Two uprights on a turntable carry the shoulder of a small toy robot arm. This is the left one; 60,000 a year.

Measure from the shoulder axis at the arm's middle plane: x back, y up, z outwards. The arm's side is at z 10.5, and the arm swings from 14 degrees forward of upright to 31 back. It hangs on a pin with a 7 mm journal that is pushed in from outside and snaps into the arm. The pin's 10.4 mm head must bear at z 17.

The turntable's top is at y -11. It offers slots for tongues 7 x 2.6 mm, 3 deep, at x -31 and 3, z 12.1. Screws ST2.2 come up through it at x -22 and 13.5, z 16.5, and stand 7 mm proud. The lifting cylinder is on the arm's other side and twists the arm, so this pin can see 32 N in any direction. Children will lean on it.

The twist tries to lift and rock the upright, so tongues alone won't do. Two tongues locate it, and the two screws hold it down. They bite in 1.7 mm pilots, about 7 mm deep, in blocks joined to the outer wall.

It is an ABS shell, injection moulded with 1.1 mm walls. A rounded arch of 21 mm radius surrounds the pivot, and a low toe runs forward to x -38. The toe spreads the feet, with 35.5 mm between the screws, which resists rocking along the swing.

The inner rim stands at z 10.8, 0.3 mm clear of the arm. The pin turns in a sleeve from there to z 17, so its bearing is 6.2 mm long instead of one wall thick. The head sits in a dish in the outer face. The mould parts at the inner rim, and two side pins core the screw holes.

CAD program (CadQuery, mm):

```python
"""Cheek left."""

from math import cos, radians, sin, tan
import cadquery as cq

WALL = 1.1
DRAFT = 1
BOSS_DRAFT = 0.5
PLAY = 0.25  # on the diameter of a running fit
GAP = 0.3  # between faces that pass each other
LEAD_IN = 0.3
TENON = (7, 2.6, 3)  # long, thick, deep
SCREW_D = 2.2
SCREW_LENGTH = 9.5
SCREW_PILOT = 1.7
TURNTABLE_TOP = 55
SHOULDER = (25, 66)
ARM_HALF = 10.5
CHEEK_OUT = 21
CHEEK_HUB = 17
PIVOT_D = 7
CHEEK_R = 21
CHEEK_TENONS, CHEEK_SCREWS, CHEEK_SCREW_Z, SCREW_PAD = (-31, 3), (-22, 13.5), 16.5, 2.5


def rect(x0, y0, x1, y1):
    return [(x0, y0), (x1, y0), (x1, y1), (x0, y1)]


def slot(x, y, w, h):
    return rect(x - w / 2, y - h / 2, x + w / 2, y + h / 2)


def outline(points, inset=0.0, z=0.0):
    """The convex wire, counterclockwise through corners (x, y) or (x, y, radius) at height z, drawn in by inset."""
    corners = [cq.Vector(p[0], p[1], z) for p in points]
    bends = []
    for k, corner in enumerate(corners):
        come = (corner - corners[k - 1]).normalized()
        go = (corners[(k + 1) % len(corners)] - corner).normalized()
        turn = come.getAngle(go)
        corner = corner + (go - come) * (inset / sin(turn))
        if len(points[k]) > 2:
            r = max(points[k][2] - inset, 0.2)
            leg = r * tan(turn / 2)
            bends.append((corner - come * leg, corner + (go - come).normalized() * (r / cos(turn / 2) - r), corner + go * leg))
        else:
            bends.append((corner,))
    edges = []
    for bend, after in zip(bends, bends[1:] + bends[:1]):
        if len(bend) > 1:
            edges.append(cq.Edge.makeThreePointArc(*bend))
        edges.append(cq.Edge.makeLine(bend[-1], after[0]))
    return cq.Wire.assembleEdges(edges)


def prism(points, z0, z1, inset=0.0, draft=DRAFT, edge=0.0, bevel=(0, 0), at="XY"):
    """A sketch drawn from z0 to z1, leaning in by the draft. Its top edge is rounded, or its far edge bevelled (high, wide)."""
    way, lean = (1 if z1 > z0 else -1), tan(radians(draft))
    knee = z1 - way * bevel[0]
    levels = [(z0, inset), (knee, inset + lean * abs(knee - z0))]
    if bevel[0]:
        levels.append((z1, levels[1][1] + bevel[1]))
    solid = cq.Solid.makeLoft([outline(points, i, z) for z, i in levels], True)
    body = cq.Workplane(obj=solid.moved(cq.Plane.named(at).location))
    return body.faces(">Z").edges().fillet(edge) if edge else body


def turned(profile):
    """A profile of (radius, z), revolved about Z."""
    return cq.Workplane("XZ").polyline(profile).close().revolve(360, (0, 0, 0), (0, 1, 0))


def post(d, z0, z1, draft=BOSS_DRAFT):
    """A round post, or the pin that cores a hole: d across at z0."""
    r = d / 2 - abs(z1 - z0) * tan(radians(draft))
    return turned([(0, z0), (d / 2, z0), (r, z1), (0, z1)])


def hole(d, z0, z1, lead=LEAD_IN):
    """A seat from its mouth at z0, with a lead-in, and without draft."""
    way = 1 if z1 > z0 else -1
    return turned([(0, z0 - way * 0.1), (d / 2 + lead + 0.1, z0 - way * 0.1), (d / 2, z0 + way * lead), (d / 2, z1), (0, z1)])


def tenon(x, y, z, size=TENON):
    """A flat tongue along -y, from the face at y, with a lead-in."""
    long, thick, deep = size
    return prism(slot(z, x, thick, long), y + 0.8, y - (deep - 0.1), draft=0, bevel=(0.4, 0.4), at="ZX")


def screw_pilot(x, z, y0, deep):
    """A side core along +y from a face at y0, at (x, z), with its shank."""
    pilot, shank = SCREW_PILOT / 2, (SCREW_PILOT + 1.2) / 2
    root = shank + 30 * tan(radians(BOSS_DRAFT))
    return (
        cq.Workplane("XY", origin=(x, 0, z))
        .polyline([(0, y0 - 30), (root, y0 - 30), (shank, y0), (pilot, y0), (pilot, y0 + deep), (0, y0 + deep)])
        .close()
        .revolve(360, (0, 0, 0), (0, 1, 0))
    )


def tray(points, z0, z1, edge=2.0, wall=WALL):
    """The outside of a shell from its rim at z0 to its back at z1, and the room in it."""
    return prism(points, z0, z1, edge=edge), prism(points, z0, z1 - wall, wall, edge=max(edge - wall, 0))


r, foot, rim = CHEEK_R, TURNTABLE_TOP - SHOULDER[1], ARM_HALF + GAP
arch = [(-r, foot), (r - 1, foot), (r, r, r - 0.6), (-r, r, r - 0.6)]
crown = [(1.4 - r, foot), (r - 2.4, foot), (r - 1.4, r - 1.4, r - 2), (1.4 - r, r - 1.4, r - 2)]
toe = [(-38, foot), (-14, foot), (-14, 0), (-27, 0, 2), (-38, foot + 4.5, 1)]
(face, face_room), (front, front_room) = tray(crown, rim, CHEEK_OUT, 2.4), tray(toe, rim, CHEEK_OUT - 1.5, 0)
bore = PIVOT_D + PLAY

cheek = (
    prism(arch, rim, rim + 4.6, bevel=(0.8, 0.7))
    .union(face)
    .union(front)
    .cut(face_room)
    .cut(front_room)
    .cut(prism(arch, rim, rim + 3, WALL))
    .union(post(20.2, CHEEK_OUT - 0.6, CHEEK_HUB - WALL, 5))
    .cut(post(17.6, CHEEK_OUT, CHEEK_HUB, 5))
    # A sleeve from the hub's outer face to the rim, bored through
    .union(post(bore + 2 * WALL + 0.3, CHEEK_HUB - 0.5, rim, DRAFT))
    .cut(post(bore + 0.02 * (CHEEK_HUB - rim), CHEEK_HUB, rim))
    .cut(hole(bore, CHEEK_HUB, rim))
)

# Two tenons locate it, and two screws from under the turntable hold it down
for x in CHEEK_TENONS:
    cheek = cheek.union(tenon(x, foot, rim + TENON[1] / 2))
for x, root in zip(CHEEK_SCREWS, (CHEEK_OUT - 2, CHEEK_OUT - 0.6)):
    pad = rect(x - SCREW_D, foot + 0.5, x + SCREW_D, foot + SCREW_LENGTH - 0.8)
    cheek = cheek.union(prism(pad, root, CHEEK_SCREW_Z - SCREW_D, bevel=(1, 1)))
for x in CHEEK_SCREWS:
    cheek = cheek.cut(screw_pilot(x, CHEEK_SCREW_Z, foot + 0.3, SCREW_LENGTH - SCREW_PAD + 0.4))

result = cheek
```
